An upright M10 jack screw limits or locks the rocking of a wheel axle inside a robot's welded steel frame, and this piece holds that screw. Take the screw's axis as the datum: the flat side of one 40 mm square frame beam stands 117.5 mm away, and that of a second, parallel beam 112.5 mm away on the other side. The piece is welded between them. When the robot leans to one side the screw pushes up with about 1,600 N. The screw is set once and locked with a nut from below. 600 are needed a year.

This is a short beam with a load near its middle, so a flat steel bar welded at both ends is enough. It is 230 mm long, 40 mm wide and 12 mm thick, laser-cut from S235, then drilled and tapped.

If the welds are taken as simple supports, the moment at the screw is 1,600 x 117.5 x 112.5/230 = 92 N m. The M10 hole leaves 30 mm of width, so the section is 30 x 12²/6 = 720 mm³ and the stress 128 MPa, a margin of 1.8 on yield. An 8 mm bar would reach 287 MPa and bend.

The thickness also gives the screw 12 mm of thread, 1.2 times its diameter, so no nut has to be welded on. The hole sits 2.5 mm off the bar's middle, as the beams require.

CAD program (build123d, mm):

```python
"""Axle bridge. About its jack screw."""

import math
from types import SimpleNamespace as Sizes
from build123d import *

UP = (Align.CENTER, Align.CENTER, Align.MIN)
SLIP = 0.1  # of a dowel in the piece that slides on over it: takes up the scatter of the two hole patterns
CLEARANCE = 40
WHEELBASE = 475
INNER_X = 100
OUTER_X = 370
BEAM = 40
FLOOR_T = 3
FLOOR_TOP = CLEARANCE + FLOOR_T
CARRIER = Sizes(y=265, t=55, half=43, corner=3, lip=41, lip_t=3, holes_down=(15, 35), holes_apart=30, m=8, screw=25, tap=17, pin=(8, 20))
CARRIER.mid = CARRIER.y - CARRIER.t / 2
CARRIER.pin_hole = CARRIER.pin[0] + SLIP
AXLE = Sizes(z=FLOOR_TOP + BEAM / 2, rocks=1, shaft=20, t=10, end=(-9, 36), middle=(-17, 29), belly=40, waist=110, shoulder=200)  # end, middle: a plate's edges, from the shaft
AXLE.length = OUTER_X - INNER_X + BEAM
BRIDGE = Sizes(w=40, t=12, z=204.5)
JACK = Sizes(m=10, length=80, tip=7.6, flats=16, head=6.4, nut=8.4)
JACK.gap = round((CARRIER.mid + JACK.tip / 2) * math.tan(math.radians(AXLE.rocks)), 2)


def rod(d, z0, z1, places=((0, 0),), at=Plane.XY, mode=Mode.ADD):
    """Adds cylinders along the Z of at to the piece being built."""
    with Locations(at):
        with Locations(*[(x, y, min(z0, z1)) for x, y in places]):
            Cylinder(d / 2, abs(z1 - z0), align=UP, mode=mode)


def bore(d, z0, z1, places=((0, 0),), at=Plane.XY):
    rod(d, z0, z1, places, at, Mode.SUBTRACT)


BRIDGE_X = (INNER_X + OUTER_X - WHEELBASE) / 2

with BuildPart() as bridge:
    with Locations((BRIDGE_X, 0)):
        Box(OUTER_X - INNER_X - BEAM, BRIDGE.w, BRIDGE.t, align=UP)
    bore(JACK.m, 0, BRIDGE.t)

result = bridge.part
```
